Green lamps on a board inside a small quadcopter must show as two bright lines along its back. Design what carries the light out. Heights are from the ground, y runs aft from midships, all on the centre line, in mm. The lamps' board has its top at z 40, with free spots at y -60 and y -28. Behind its screws at y -51 the board narrows, and from y -47 to its next screw at y 22 it hangs free, 8 wide and 0.8 thick. The shell above is 1.15 thick. Its outside lies at z 47.8 at y -70, 50.3 at y -60, 51.5 at y -46 and 50.5 at y -25. Its two windows are 3.4 wide with round ends, from y -72.1 to -35.9 and from -34.6 to -22.9. The part goes in from inside, before the board. Expect falls of 1 m and fingers pressing on it. We need 100,000 a year.

Both windows are lit by one piece, so there is one mould and one part to place. Pale green PC passes the light and takes knocks better than acrylic.

Two strips, 3.2 mm wide, fill the windows with 0.1 mm of clearance and stand 0.15 mm proud of the shell. Under them runs a common flange, 5.2 mm wide and about 1 mm thick. It is wider than the windows, so the piece cannot come out, and to allow for tolerances it lies below the shell's inner face, by 0.2 mm on the centre line and about 0.1 mm at its edges, where the shell curves down.

Two round feet reach down to the board at y -60 and -28. A finger that presses on a strip therefore loads the board, and the flange does not hang free. At the aft foot this is not enough: the board is so slender there that 10 N bends it by about 1.3 mm even if both ends of its free length are held stiffly, and a strip pushed in that far leaves its window. So the flange is also glued to the shell's inner face along both edges, over its whole length, with a thick two-part polyurethane, which does not crack PC. The flange reaches 0.9 mm past the windows on each side. Even if the glue wets only 0.5 mm of that, and only 10 mm of its length takes the 10 N, it holds by 2 x 0.5 x 10 = 10 mm2 and bears 1 MPa, where such glue stands several. It is laid at the flange's outer edges, to keep it out of the windows, and sets with the board screwed in, which keeps the piece in place meanwhile.

The flange follows the curve of the back, and so does the mould's parting line. All of it draws straight up and down.

CAD program (OpenSCAD, mm):

```openscad
/* Spine light. */

$fn = 96;

WALL = 1.15;
HULL = [[-85, 41], [-78, 44.6], [-70, 47.8], [-60, 50.3], [-46, 51.5], [-25, 50.5], [0, 48.9], [20, 47.3]];  // y and the height of the crown
STRIPS = [[-72, -36], [-34.5, -23]];  // the strips, from y to y
STRIP_WIDTH = 3.2;
LIGHT_TOP = 40;
GUIDE_FEET = [-60, -28];

GUIDE_Y = [STRIPS[0][0] - 1, STRIPS[1][1] + 1];
GUIDE_FLANGE = [-WALL - 0.2, -WALL - 1.25];
SPLINE_STEPS = 10;  // facets between two points of a spline

function rate(i) = (HULL[i + 1][1] - HULL[i][1]) / (HULL[i + 1][0] - HULL[i][0]);

// The slope at a row: the harmonic mean of its neighbours, or level at a peak.
function slope(i) =
    let (u = rate(i - 1), v = rate(i))
    u * v > 0 ? 2 * u * v / (u + v) : 0;

// The point at t, from 0 to 1, on a cubic from a to b that leaves with p and arrives with q.
function hermite(a, b, p, q, t) =
    (1 + 2 * t) * pow(1 - t, 2) * a
    + t * pow(1 - t, 2) * p
    + t * t * (3 - 2 * t) * b
    + t * t * (t - 1) * q;

// The height of the spine at y, on a curve through the rows that never overshoots them.
function height(y) =
    let (
        k = max([for (i = [1 : len(HULL) - 3]) if (HULL[i][0] <= y) i]),
        h = HULL[k + 1][0] - HULL[k][0]
    )
    hermite(HULL[k][1], HULL[k + 1][1], h * slope(k), h * slope(k + 1), (y - HULL[k][0]) / h);

// The height at y of a line that runs h above the spine, square to it.
function above_spine(y, h) = height(y) + h * norm([1, height(y + 0.5) - height(y - 0.5)]);

// The tangent at the end of a spline: that of the cubic through its four outermost points,
// from the chord lengths h and chord directions d, outermost first.
function end_tangent(h, d) =
    let (
        u = (d[1] - d[0]) / (h[0] + h[1]),
        v = (d[2] - d[1]) / (h[1] + h[2])
    )
    d[0] - h[0] * u + h[0] * (h[0] + h[1]) * (v - u) / (h[0] + h[1] + h[2]);

// [c, g] for point i, where its tangent is g - c * the next tangent.
function sweep(h, d, i) =
    i == 0 ? [0, end_tangent(h, d)] :
    let (
        before = sweep(h, d, i - 1),
        w = 2 * (h[i - 1] + h[i]) - h[i] * before[0]
    )
    [h[i - 1] / w, (3 * (h[i] * d[i - 1] + h[i - 1] * d[i]) - h[i] * before[1]) / w];

function tangent(h, d, i) =
    let (n = len(h))
    i == n ? end_tangent([h[n - 1], h[n - 2], h[n - 3]], [d[n - 1], d[n - 2], d[n - 3]]) :
    let (s = sweep(h, d, i))
    s[1] - s[0] * tangent(h, d, i + 1);

// A smooth cubic spline through the points, spaced by chord length.
function spline(points) =
    let (
        n = len(points) - 1,
        h = [for (i = [0 : n - 1]) norm(points[i + 1] - points[i])],
        d = [for (i = [0 : n - 1]) (points[i + 1] - points[i]) / h[i]],
        m = [for (i = [0 : n]) tangent(h, d, i)]
    )
    concat(
        [for (i = [0 : n - 1], k = [0 : SPLINE_STEPS - 1])
            hermite(points[i], points[i + 1], h[i] * m[i], h[i] * m[i + 1], k / SPLINE_STEPS)],
        [points[n]]
    );

// A round boss, d across at z0, that narrows toward z1, or widens if the draft is negative.
module pin(at, z0, z1, d, draft = 0.6) {
    translate([at[0], at[1], z0])
        cylinder(h = z1 - z0, r1 = d / 2, r2 = d / 2 - (z1 - z0) * tan(draft));
}

module strip_windows(play, z0, z1) {
    r = STRIP_WIDTH / 2 + play;
    translate([0, 0, z0])
        linear_extrude(z1 - z0)
            for (s = STRIPS)
                hull()
                    for (y = [s[0] - play + r, s[1] + play - r])
                        translate([0, y]) circle(r);
}

// A band that follows the spine, between two heights above it.
module spine_band(top, bottom, y0, y1, width) {
    ys = [for (k = [0 : 12]) y0 + (y1 - y0) * k / 12];
    a = spline([for (y = ys) [y, above_spine(y, top)]]);
    b = spline([for (y = ys) [y, above_spine(y, bottom)]]);
    rotate([90, 0, 90])
        linear_extrude(width, center = true)
            polygon(concat(a, [for (k = [len(b) - 1 : -1 : 0]) b[k]]));
}

module guide() {
    intersection() {
        spine_band(0.15, -WALL - 0.7, GUIDE_Y[0], GUIDE_Y[1], STRIP_WIDTH + 1);
        strip_windows(0, 40, 55);
    }
    // the flange, glued to the shell along both edges
    spine_band(GUIDE_FLANGE[0], GUIDE_FLANGE[1], GUIDE_Y[0], GUIDE_Y[1], STRIP_WIDTH + 2);
    // stand on the light board
    for (y = GUIDE_FEET)
        pin([0, y], LIGHT_TOP, height(y) - WALL - 0.8, 1.8, -1);
}

guide();
```
